Output plate of a half-turn actuator, 600 a year. Datum: its underside on the axis, z toward the tool, y toward the stop pin.
- Bearing 17 × 26 × 5, top at z −3, inner ring 19.9 across; a nut M17 × 0.5 clamps it from z −10 to −8.
- Drive shaft, a pinion of 22 teeth: shoulder at z −10, pilot 9.98 for 5.3 mm, then 9.6 round with flats 7.96 apart up to z −0.6. An M5 screw on the axis pulls it in from below and ends at z 6.2.
- Clamp plate: hole 23.6, top at z −0.5, to be centred. Its M3 screws, heads 6.7 across at (±9.3, ±13.3), go in last.
- Stop pin: shank 14, at y 23.5.
- Timing pin: 4 mm, at y −30.
- Tool: M5 at (±19.05, ±9.525); 5 mm dowels at (±19.05, 0), which must not pass through. Tool face below z 15.
- Loads: 195 N along, 360 N across, 2.1 N m.

Everything that turns hangs on this piece, so hub and plate are one. I turn it from a C45 slug, drill it on the mill and blacken it.

The hub is ground-class turning, 17 mm j5, with a shoulder of 19.8 that touches only the bearing's inner ring. Above it a 23 mm collar centres the clamp plate with 0.3 mm to spare all round. The hub's end face takes the shaft's shoulder. Inside are a 10 H7 pilot and a broached hole with flats 8 apart, drilled 0.8 mm deeper to give the broach room for chips.

The plate is 75 mm across and 7.5 thick. That gives the centre screw 5.6 mm of engaged thread and lets the dowel holes stay blind, reamed 5 deep with 1.5 mm of floor. Four 7 mm holes let the clamp screws and their key through, so the turntable goes in as a finished unit and no fitting force crosses the balls.

The model, in CadQuery:

```python
"""Flange."""

import math
import cadquery as cq

EDGE = 0.3
SMALL_EDGE = 0.2
CORNERS = ((-1, -1), (1, -1), (1, 1), (-1, 1))
GRID = 19.05
MOUNT_D = 5
DOWEL_D, DOWEL_CORE, DOWEL_DEPTH, DOWEL_DRILL = 5, 4.8, 5, 6  # depths
INNER_SCREWS = [(i * GRID / 2, k * GRID) for i, k in CORNERS]
INNER_DOWELS = [(0, -GRID), (0, GRID)]
MAIN_BEARING, MAIN_BEARING_Y = (17, 26, 5, 19.9), 31.8  # 6803, the locating one: both rings are clamped
HUB_NUT_T = 2
HUB_NUT_Y = MAIN_BEARING_Y - HUB_NUT_T
CLAMP_HOLE = 23.6
CLAMP_Y = MAIN_BEARING_Y + MAIN_BEARING[2]
CLAMP_R = 16.2
CLAMP_ANGLE = 55
CLAMP_SCREWS = [(i * CLAMP_R * math.cos(math.radians(CLAMP_ANGLE)), k * CLAMP_R * math.sin(math.radians(CLAMP_ANGLE))) for i, k in CORNERS]
STOP_R = 23.5
PIN_SHANK_D = 14
PIN_HEAD = 0.7
FLANGE_D, FLANGE_Y, FLANGE_T, FLANGE_EDGE = 75, 39.8, 7.5, 1.2  # outer face
HUB_D = MAIN_BEARING[0]
HUB_LEAD = 0.4
SHOULDER_D, SHOULDER_H, COLLAR_PLAY = MAIN_BEARING[3] - 0.1, 0.6, 0.6  # above the shoulder a collar centres the clamp plate
SHOULDER_Z, HUB_Z = CLAMP_Y - FLANGE_Y, HUB_NUT_Y - FLANGE_Y
PILOT_D, PILOT_DEPTH = 10, 5.8  # H7
DRIVE_D, DRIVE_AF, DRIVE_DEPTH, DRIVE_DRILL = 9.8, 8, 9.8, 10.6  # two flats: half a turn is 11 teeth, so both ways round are in time
FLANGE_SCREWS = [(k, i) for i, k in INNER_SCREWS]  # in line with the base's pattern at both stops
FLANGE_DOWELS = [(k, i) for i, k in INNER_DOWELS]
ACCESS_D = 7  # over the clamp screws at mid swing
TIMING_R = 30
TIMING_D = 4
CENTRE_D = 5


def flange_outline():
    """(radius, z) of the outside, from the hub's end to the tool face."""
    collar = (CLAMP_HOLE - COLLAR_PLAY) / 2
    return [(HUB_D / 2 - HUB_LEAD, HUB_Z), (HUB_D / 2, HUB_Z + HUB_LEAD), (HUB_D / 2, SHOULDER_Z), (SHOULDER_D / 2, SHOULDER_Z),
            (SHOULDER_D / 2, SHOULDER_Z + SHOULDER_H), (collar - EDGE, SHOULDER_Z + SHOULDER_H), (collar, SHOULDER_Z + SHOULDER_H + EDGE),
            (collar, -EDGE), (collar + EDGE, 0), (FLANGE_D / 2 - EDGE, 0), (FLANGE_D / 2, EDGE), (FLANGE_D / 2, FLANGE_T - FLANGE_EDGE),
            (FLANGE_D / 2 - FLANGE_EDGE, FLANGE_T)]


# z along the output axis, +y toward the stop pin
flange = (
    cq.Workplane("XZ")
    .polyline([(CENTRE_D / 2 + SMALL_EDGE, FLANGE_T), (CENTRE_D / 2, FLANGE_T - SMALL_EDGE), (CENTRE_D / 2, HUB_Z + DRIVE_DRILL), (DRIVE_AF / 2, HUB_Z + DRIVE_DRILL),
               (DRIVE_AF / 2, HUB_Z + PILOT_DEPTH), (PILOT_D / 2, HUB_Z + PILOT_DEPTH), (PILOT_D / 2, HUB_Z + EDGE), (PILOT_D / 2 + EDGE, HUB_Z),
               *flange_outline()])
    .close()
    .revolve(360, (0, 0, 0), (0, 1, 0))
)

flat_x, flat_y = math.sqrt(DRIVE_D**2 - DRIVE_AF**2) / 2, DRIVE_AF / 2
drive = (
    cq.Workplane("XY", origin=(0, 0, HUB_Z))
    .moveTo(flat_x, -flat_y)
    .threePointArc((DRIVE_D / 2, 0), (flat_x, flat_y))
    .lineTo(-flat_x, flat_y)
    .threePointArc((-DRIVE_D / 2, 0), (-flat_x, -flat_y))
    .close()
    .extrude(DRIVE_DEPTH)
)
flange = flange.cut(drive)

flange = flange.faces(">Z").workplane(origin=(0, 0, FLANGE_T))
for d, edge, places in ((MOUNT_D, SMALL_EDGE, FLANGE_SCREWS), (ACCESS_D, EDGE, CLAMP_SCREWS), (TIMING_D, EDGE, [(0, -TIMING_R)]),
                        (PIN_SHANK_D, PIN_HEAD, [(0, STOP_R)])):
    flange = flange.pushPoints(places).cskHole(d, d + 2 * edge, 90)

# blind and flat-bottomed, so that the tool's dowels stop in the flange
flange = (
    flange.pushPoints(FLANGE_DOWELS)
    .cskHole(DOWEL_D, DOWEL_D + 2 * EDGE, 90, depth=DOWEL_DEPTH)
    .pushPoints(FLANGE_DOWELS)
    .hole(DOWEL_CORE, DOWEL_DRILL)
)

result = flange
```
